An electric cylinder in a motion platform pushes and pulls with up to 8.1 kN on a hinge, and this part ties that hinge to the base frame. The hinge has two bearing blocks with feet 72 mm long and 16 mm wide, at 33 mm each side of the centre; each is held by two M8 screws, 27 mm each side of the centre along the foot, which reach 10 mm below it. The frame offers two parallel 50 mm tubes with faces 125 mm apart, their undersides 5 mm above the floor, and the blocks must stand 10 mm above those undersides. The yearly need is 180, for indoor use.

The hinge has to sit low between the tubes, so the part is a plate that fills the gap and is welded along both edges. Its 10 mm puts it flush with the tubes' undersides and gives the screws their full reach of thread.

Each block brings half of 8.1 kN at 29.5 mm from a tube, which makes 120 N·m. The weakest section runs through two 8 mm holes: (80 − 16) × 10²/6 = 1,067 mm³, so 112 MPa in S235.

The length of 80 leaves 4 mm beyond the blocks' feet at each end. The plate is laser cut to 80 × 125 with four holes, tapped M8. In a pull, each screw takes about 2 kN. No nuts are needed underneath, where there are only 5 mm to the floor.

The model, in CadQuery:

```python
"""Hinge pad."""

import cadquery as cq

PLATE = 10
PAIR_Y = 175
SQUARE = 50
BAY = PAIR_Y - SQUARE  # between neighbouring tubes
PAD_L = 80
BLOCK_Y = 33
BLOCK_SCREW_X = 27
BLOCK_SCREWS = [(a * BLOCK_SCREW_X, b * BLOCK_Y) for a in (-1, 1) for b in (-1, 1)]

result = (
    cq.Workplane("XY")
    .box(PAD_L, BAY, PLATE, centered=(True, True, False))
    .edges("|Z")
    .fillet(2)
    .faces(">Z")
    .workplane(origin=(0, 0, PLATE))
    .pushPoints(BLOCK_SCREWS)
    .hole(8)
)
```
